In a robot's base a bundle of cables, 48 mm across, rises through a fixed steel tube. The cables turn with the turntable above, 165° each way at up to 138°/s, and must not rub on the tube or its edges.

Heights count from the tube's lower end.
- Steel tube: bore 62 mm, from 0 to 158 mm. It stands still.
- Split clamp on the turntable: bore 68 mm, from 159 to 179 mm. A rubber insert fills it from 164 mm up. The part is to be held between 159 and 164 mm, and turns with the clamp.
- Cables: at least 3 mm clear all round in the straight run. Below the tube they curve away to one side.
- Dry, 0 to 40 °C, no lubrication.
- 400 a year.

The part turns inside a steel tube with no grease, and cables may touch its inside, so it is acetal, which slides dry on both. It is turned from tube whose 55 mm bore stays as bought. Light cuts keep the thin wall from springing away.

The bore leaves (55 - 48) / 2 = 3.5 mm round the cables. The outside is 60 mm, which leaves 1 mm to the steel tube and a wall of 2.5 mm.

A collar 5 mm thick and 68.04 mm across fills the free height in the clamp, which grips it. Its underside stays 1 mm above the steel tube.

At 170 mm long, the sleeve ends 6 mm below the tube, so the cables bend over acetal and never reach the steel edge. There the mouth widens from 55 to 58 mm.

The part in FreeCAD (millimetres):

```python
"""Cable sleeve. Heights count from its own lower end, 6 mm below that of the steel tube."""

import FreeCAD as App
import Part
from FreeCAD import Vector

TIGHT = 0.02
CLAMP_T = 25
CLAMP_RECESS = 5
INSERT_D = 68
INSERT_T = 15
LINING_D, LINING_BORE, LINING_L, LINING_COLLAR = 60, 55, 170, CLAMP_T - INSERT_T - CLAMP_RECESS
CABLE_SLEEVE = [(LINING_BORE / 2, 8), (LINING_BORE / 2 + 0.9, 0.7), (LINING_BORE / 2 + 1.5, 0), (LINING_D / 2 - 0.4, 0), (LINING_D / 2, 0.4), (LINING_D / 2, LINING_L - LINING_COLLAR),
                (INSERT_D / 2 + TIGHT, LINING_L - LINING_COLLAR), (INSERT_D / 2 + TIGHT, LINING_L), (LINING_BORE / 2 + 1, LINING_L), (LINING_BORE / 2, LINING_L - 1)]


def turned(section):
    """A round body about the z axis, from its half section: corners (r, z)."""
    points = [Vector(r, 0, z) for r, z in section]
    half = Part.Face(Part.makePolygon(points + points[:1]))
    return half.revolve(Vector(0, 0, 0), Vector(0, 0, 1), 360)


sleeve = turned(CABLE_SLEEVE)

result = sleeve
Part.show(result)
```
